- Houses the lead connections on the side of a motor; IP54, lint and dust.
- Datum: motor surface at the box's middle; z outward, y along the motor axis.
- Motor shell: 100 mm in diameter, with tapped M4 holes at y = ±21.5, a lead grommet at y = −8 and an earth screw at y = 6, all at x = 0.
- Gaskets below and above: 2 mm free, to work at 1.55 mm and no less.
- Lid: 60 mm square, underside at z = 17, four M4 screws on a 45 mm square, reaching 6 mm in.
- A connector hangs under the lid, down to z = 5, at x = 9.5 to 23.5, y = −11 to 10. Five leads loop round it.
- A label on the shell begins at y = 32.5.
- 4,000 a year.

A curved foot, a thin wall and four screw bosses in one piece suit a die casting, so this is A380, drilled, tapped and powder-coated black.

Soft gaskets must not be crushed by a keen screwdriver, so metal meets metal at both joints. Inside the lower gasket a raised seat rests on the shell. At the top a 6.4 mm stop round each lid screw stands 1.55 mm above the rim.

The body is 59 mm square at the rim with 2.5 mm walls, and spreads to a 64 mm lip over the lower gasket. The bosses fill only the corners, which leaves the middle free for the connector and its leads. A window of about 31 x 16 mm in the floor opens over both grommet and earth screw, so the earth lug sits directly on the shell. Two pads beside it carry the fixing screws.

CAD program (CadQuery, mm):

```python
"""Terminal box."""

from math import radians, tan
import cadquery as cq

MOTOR_D = 100
DRAFT, CORE_DRAFT = 1, 2.5      # degrees
CLEAR = {3: 3.4, 4: 4.5, 5: 5.5}
PITCH = {3: 0.5, 4: 0.7, 5: 0.8, 6: 1, 10: 1}
DRILL_POINT = 140
BOX_W = 59
BOX_CORNER = 3.5
BOX_WALL = 2.5
LIP_W, LIP_T = 64, 1.6
LID_T = 6
LID_H = 17
LID_PITCH, LID_SCREW, LID_SCREW_L = 45, 4, 12
GASKET_T, GASKET_GAP = 2, 1.55  # free and squeezed
STOP_D = 6.4
SEAT_W = 53
BOX_SCREW = 4
BOX_SCREW_PITCH = 43
BOX_PAD_H = 5.1
WINDOW_W, WINDOW_L = 16, 31


def square(pitch):
    return [(sx * pitch / 2, sy * pitch / 2) for sx, sy in ((1, 1), (-1, 1), (-1, -1), (1, -1))]


def lean(depth, angle=DRAFT):
    return depth * tan(radians(angle))


def place(shape, points, z):
    """Copies of a shape at the points, at height z."""
    return (
        cq.Workplane("XY", origin=(0, 0, z))
        .pushPoints(points)
        .eachpoint(lambda loc: shape.moved(loc), True)
    )


def tap_depths(thread, reach):
    """Depth of thread and of drilled hole for a screw that reaches so far in."""
    return reach + 1.6 * PITCH[thread], reach + 3.6 * PITCH[thread]


def tapped_hole(thread, reach):
    """A blind tapped hole below z = 0, as a cutter."""
    tapped, drilled = tap_depths(thread, reach)
    core = (thread - PITCH[thread]) / 2
    return (
        cq.Workplane("XZ")
        .polyline([(0, 1), (thread / 2, 1), (thread / 2, -tapped), (core, -tapped), (core, -drilled),
                   (0, -drilled - core / tan(radians(DRILL_POINT / 2)))])
        .close()
        .revolve(360, (0, 0, 0), (0, 1, 0))
    )


BOX_SCREWS = [(0, -BOX_SCREW_PITCH / 2), (0, BOX_SCREW_PITCH / 2)]
BOX_H = LID_H - GASKET_GAP
SADDLE_R = MOTOR_D / 2 + GASKET_GAP
LID_SCREW_REACH = LID_SCREW_L - LID_T
BOSS_CORE_PITCH, BOSS_CORE_TOP = LID_PITCH + 1, 5.5


def motor_cylinder(radius):
    """A cylinder on the axis of the motor."""
    return cq.Workplane("XZ", origin=(0, 0, -MOTOR_D / 2)).circle(radius).extrude(LIP_W, both=True)


def drafted_block(width, corner, z, height, taper):
    """A square block with rounded corners, standing at height z."""
    sketch = cq.Sketch().rect(width, width).vertices().fillet(corner)
    return cq.Workplane("XY", origin=(0, 0, z)).placeSketch(sketch).extrude(height, taper=taper)


def box_opening(inset=0):
    """The room in the box, between its four screw bosses."""
    width = BOX_W - 2 * BOX_WALL - 2 * inset
    boss = 19.4 + 2 * inset
    return (
        cq.Sketch()
        .rect(width, width)
        .push(square(LID_PITCH + 9))
        .rect(boss, boss, mode="s")
        .reset()
        .vertices("not (>X or <X or >Y or <Y)")
        .fillet(5.2 + inset)
        .reset()
        .vertices(">X or <X or >Y or <Y")
        .fillet(1.5 - inset)
        .reset()
    )


def box_casting():
    """The terminal box as it leaves the die, which parts along the saddle."""
    deep = 14
    height = BOX_H + deep
    room = (
        cq.Workplane("XY", origin=(0, 0, BOX_H))
        .placeSketch(
            box_opening(),
            box_opening(lean(height, 1.5 * DRAFT)).moved(cq.Location(cq.Vector(0, 0, -height))),
        )
        .loft(ruled=True)
        .cut(motor_cylinder(SADDLE_R + BOX_WALL))
        .cut(place(cq.Solid.makeCone(4.6, 4.4, 3), BOX_SCREWS, BOX_PAD_H - 3))
    )

    # lip round the saddle, then the walls
    lip = drafted_block(LIP_W, BOX_CORNER + 2, -deep, height, DRAFT).intersect(motor_cylinder(SADDLE_R + LIP_T))
    walls = drafted_block(BOX_W + 2 * lean(height), BOX_CORNER + lean(height), -deep, height, DRAFT)
    casting = lip.union(walls).cut(motor_cylinder(SADDLE_R)).cut(room)

    # seat on the shell inside the gasket, and stops for the lid
    seat = (
        drafted_block(SEAT_W - 0.6, 5, -deep, deep + GASKET_T + 1, -1.5 * DRAFT)
        .intersect(motor_cylinder(SADDLE_R + 1))
        .cut(motor_cylinder(MOTOR_D / 2))
    )
    stop = cq.Solid.makeCone(STOP_D / 2, STOP_D / 2 - 0.1, GASKET_GAP)
    casting = casting.union(seat).union(place(stop, square(LID_PITCH), BOX_H))

    # window for the leads and the earth screw, and cores in the bosses
    narrowing = 2 * lean(8, CORE_DRAFT)
    window = (
        cq.Workplane("XY", origin=(0, 0, BOX_PAD_H + 1))
        .slot2D(WINDOW_L + 0.4, WINDOW_W + 0.4, 90)
        .workplane(offset=-8)
        .slot2D(WINDOW_L + 0.4 - narrowing, WINDOW_W + 0.4 - narrowing, 90)
        .loft(ruled=True)
    )
    screw_core = cq.Solid.makeCone(1.2, 1.5, LID_SCREW_REACH + 1)
    boss_core = cq.Solid.makeCone(3.6, 2.9, deep + 2)
    return (
        casting
        .cut(window)
        .cut(place(screw_core, square(LID_PITCH), LID_H - LID_SCREW_REACH - 1))
        .cut(place(boss_core, square(BOSS_CORE_PITCH), BOSS_CORE_TOP - deep - 2))
    )


screw_holes = cq.Workplane("XY").pushPoints(BOX_SCREWS).circle(CLEAR[BOX_SCREW] / 2).extrude(2 * LID_H, both=True)

result = (
    box_casting()
    .cut(place(tapped_hole(LID_SCREW, LID_SCREW_REACH).val(), square(LID_PITCH), LID_H))
    .cut(screw_holes)
)
```
